Each clamp has two of these pads, 200,000 a year, which press on the work with 2 kN and swivel to lie flat on it. The datum is the pad's pin in the jaw tip. The tip is up to 7.8 mm thick, has a 5.5 mm hole and ends in an 11.5 mm radius round that hole, with flats that begin 26 degrees either side. The pad must tilt 24 degrees each way, its face must lie 14 mm from the pin, and the average pressure on the work must stay below 5 MPa. Expect weld spatter, damp and rough handling.

The pad needs a broad face and two ears, cheaply, at 200,000 a year. One strip of 2.5 mm DC01 gives both in a progressive die: the wings fold back behind the plate and then turn up as ears. The fold's inner radius is 1.25 mm, which this ductile steel takes.

The plate is 31 mm long and the pad 28 mm wide over its folds. About 600 mm² of it is flat, so the pressure is 2,000 / 600 = 3.3 MPa. With the face 14 mm from the pin, the plate's back is at 11.5 mm and rests on the jaw's round tip, which takes the clamping force off the pin.

The ears are 8.3 mm apart, 0.5 mm more than the thickest tip. Their holes are 4.8 and 4 mm, for a shouldered rivet that floats in the jaw.

Case-hardening 0.5 mm deep protects the face and strengthens the plate over the tip. The soft core alone would yield near 2 kN, so this needs a load test.

The part in CadQuery (millimetres):

```python
"""Swivel pad. The face lies on y = 0, and the ears stand along +y."""

import cadquery as cq

PAD_HOLE_D, PAD_PLAY = 5.5, 0.7  # a pad's rivet floats in the jaw, so that the plate finds the tip and swivels freely
PAD_SEATS = (PAD_HOLE_D - PAD_PLAY, 4)
JAW_T = 7.5
SHEET = 2.5
SIDE_PLAY = 0.2
BRAZE_GAP = 0.05
GAP = JAW_T + 2 * SIDE_PLAY  # between the side walls of the clamp's fixed handle, where the thicker jaw is brazed in
WIDE = GAP + 2 * SHEET
FIXED_JAW_T = GAP - 2 * BRAZE_GAP
PAD_L, PAD_T, PAD_CORNER_R, EAR_W, EAR_H, EAR_R, PAD_RISE = 31, 2.5, 4.5, 19, 20, 9, 14
FOLD_R = PAD_T / 2
EAR_GAP = FIXED_JAW_T + 0.5
EARS_WIDE = EAR_GAP + 2 * PAD_T
PAD_FLAT = EARS_WIDE / 2 + FOLD_R + PAD_T  # half the flat of the face
PAD_HALF = PAD_FLAT + FOLD_R + PAD_T


def with_holes(part, holes):
    """A hole: its place and diameter, and a smaller diameter if the far wall takes a rivet's shoulder."""
    for at, *sizes in holes:
        part = part.cut(cq.Workplane("XY").center(*at).circle(sizes[-1] / 2).extrude(WIDE, both=True))
        if len(sizes) > 1:
            part = part.cut(cq.Workplane("XY").center(*at).circle(sizes[0] / 2).extrude(WIDE))
    return part


fold, plate = FOLD_R + PAD_T, PAD_FLAT - FOLD_R

# one folded ear, with half of the face
ear = (
    cq.Workplane("YZ")
    .moveTo(0, 0)
    .lineTo(0, PAD_FLAT)
    .threePointArc((fold, PAD_HALF), (2 * fold, PAD_FLAT))
    .lineTo(2 * fold, EARS_WIDE / 2 + FOLD_R)
    .tangentArcPoint((2 * fold + FOLD_R, EARS_WIDE / 2), relative=False)
    .lineTo(EAR_H, EARS_WIDE / 2)
    .lineTo(EAR_H, EAR_GAP / 2)
    .lineTo(2 * fold + FOLD_R, EAR_GAP / 2)
    .tangentArcPoint((fold + FOLD_R, EAR_GAP / 2 + fold), relative=False)
    .lineTo(fold + FOLD_R, PAD_FLAT)
    .threePointArc((fold, PAD_FLAT + FOLD_R), (PAD_T, PAD_FLAT))
    .lineTo(PAD_T, 0)
    .close()
    .extrude(EAR_W / 2, both=True)
    .faces(">Y")
    .edges("|Z")
    .fillet(EAR_R)
)

# a quarter of the plate, mirrored to both ends
relief_r = FOLD_R - 0.1
face = (
    cq.Workplane("XZ")
    .moveTo(0, 0)
    .lineTo(PAD_L / 2, 0)
    .lineTo(PAD_L / 2, plate - PAD_CORNER_R)
    .tangentArcPoint((PAD_L / 2 - PAD_CORNER_R, plate), relative=False)
    .lineTo(EAR_W / 2 + relief_r, plate)
    .tangentArcPoint((EAR_W / 2, plate + relief_r), relative=False)
    .lineTo(EAR_W / 2, PAD_FLAT)
    .lineTo(0, PAD_FLAT)
    .close()
    .extrude(-PAD_T)
    .mirror("YZ", union=True)
)

pad = ear.union(face).mirror("XY", union=True)

result = with_holes(pad, [((0, PAD_RISE), *PAD_SEATS)])
```
